The ends of a 40 mm wide toothed drive belt are held in two clamp blocks under a carriage's top plate. We need the piece that presses on the belt's back in each, 80 a year.

Datum is the middle of the block's upper face. The block is 35 mm along the belt and 70 across. Its channel, 41 wide and 1.3 deep, takes the belt's 1.5 mm back, with the teeth in grooves below. The top plate, 8 mm thick and flat, lies 6 mm above the block. Two M6 screws run from above the plate into the block, 27.5 mm either side of the middle.

The belt pulls with up to about 790 N. One block slides to tension the belt, and the two can close to about 37 mm between centres. It gets damp there.

The block's teeth grooves hold the pull; this piece only has to keep the belt down in them. It is a flat 6 mm plate that fills the gap to the top plate. Screwed down onto the block, it squeezes the belt's back by 1.5 - 1.3 = 0.2 mm, a set amount however hard the screws are pulled.

I make it as large as the block, 35 by 70 mm. Its ends then rest on the block outside the channel, and the top plate backs the middle, so it can't bow over the 41 mm channel. At 35 mm long, two pads still have about 2 mm between them when the blocks are closest.

Two 6.6 mm holes let the screws through, and the pad moves along with its block. Laser-cut 6061-T6 plate gives the thickness without machining. It is tumbled, so that no burr cuts the belt, and anodised.

The model, in CadQuery:

```python
"""Belt pad."""

import cadquery as cq

CLEAR = {3: 3.4, 4: 4.5, 5: 5.5, 6: 6.6, 8: 9}
PULLEY_Z = 95.5
BELT_T = 1.5
PULLEY_D = 64
SLIDER_Z = (-71, 135)
JAW = (35, 70, 18)
JAW_SCREWS = (-27.5, 27.5)
PAD_T = SLIDER_Z[1] - PULLEY_Z - PULLEY_D / 2 - BELT_T


def make_belt_pad():
    return (
        cq.Workplane("XY")
        .rect(*JAW[:2])
        .extrude(PAD_T)
        .edges("|Z")
        .fillet(2)
        .faces(">Z")
        .workplane(origin=(0, 0, PAD_T))
        .pushPoints([(0, y) for y in JAW_SCREWS])
        .hole(CLEAR[6])
    )


result = make_belt_pad()
```
